- A suction spreader has 23 crossbars under its spine. This piece hangs one of them.
- The bar is aluminium, 40 x 40 x 2,800 mm, and lies across the spine, directly under its track. A T-slot runs along the middle of each side.
- The track is two flat strips with a 35 mm slot between them. Through the slot pass two M12 bolts, 50 mm before and behind the bar's centreline. Under each bolt's head is a stiff plate, 70 mm across the track and 36 mm along it.
- Worst load on one bar: 1.9 kN.
- The bar must not shift lengthwise, and must come off without tools inside the spine.
- 138 a year.

A sling of sheet does this with the fewest pieces. I bend 3 mm S235 into a hat: a channel that holds the bar from below, with a wing on each side under the track. Four bends, all with a 3 mm inside radius, suit one brake tool.

The channel is 41 mm wide inside for the 40 mm bar, and 40 mm deep, so the bar's top lies level with the wings. Each wing has a 13.5 mm hole, 50 mm from the middle. The stiff plates press close to the channel's walls, with only 10 mm of free sheet. At 950 N a side, that bends the 70 mm of wing that each plate holds to 9,500 / 105 = 90 MPa, and S235 yields at 235. The wing's full width of 135 mm steadies the long bar against tipping.

A 6.6 mm hole goes through both walls at the height of the bar's slot. One M6 screw into a slot nut fixes the bar lengthwise, from whichever side is free.

CAD program (CadQuery, mm):

```python
"""Saddle. A hat of bent sheet; its floor's underside lies on z = 0."""

import math
import cadquery as cq

CLEAR = {5: 5.5, 6: 6.6, 8: 9, 10: 11, 12: 13.5, 16: 17.5, 20: 22}  # ISO 273, medium
END_PLAY = 0.5
BAR_A = 40
SADDLE_W, SADDLE_L, SADDLE_T, SADDLE_R, SADDLE_BOLTS = 135, 140, 3, 3, 100

wall, top = BAR_A / 2 + END_PLAY, BAR_A + SADDLE_T
half = [(wall + SADDLE_T, 0), (wall + SADDLE_T, top - SADDLE_T), (SADDLE_L / 2, top - SADDLE_T), (SADDLE_L / 2, top), (wall, top), (wall, SADDLE_T)]
saddle = (
    cq.Workplane("XZ")
    .polyline(half + [(-x, z) for x, z in reversed(half)])
    .close()
    .extrude(SADDLE_W / 2, both=True)
)
for (x, z), radius in zip((half[0], half[1], half[4], half[5]), (SADDLE_R + SADDLE_T, SADDLE_R) * 2):
    saddle = (
        saddle.edges("|Y")
        .filter(lambda e: math.dist((abs(e.Center().x), e.Center().z), (x, z)) < 0.01)
        .fillet(radius)
    )

saddle = (
    saddle.copyWorkplane(cq.Workplane("XY", origin=(0, 0, top)))
    .pushPoints([(-SADDLE_BOLTS / 2, 0), (SADDLE_BOLTS / 2, 0)])
    .hole(CLEAR[12], SADDLE_T)
)
# a screw through either wall into a T-slot nut sets the bar lengthwise
saddle = saddle.cut(
    cq.Workplane("YZ", origin=(0, 0, SADDLE_T + BAR_A / 2))
    .circle(CLEAR[6] / 2)
    .extrude(SADDLE_L / 2, both=True)
)

result = saddle
```
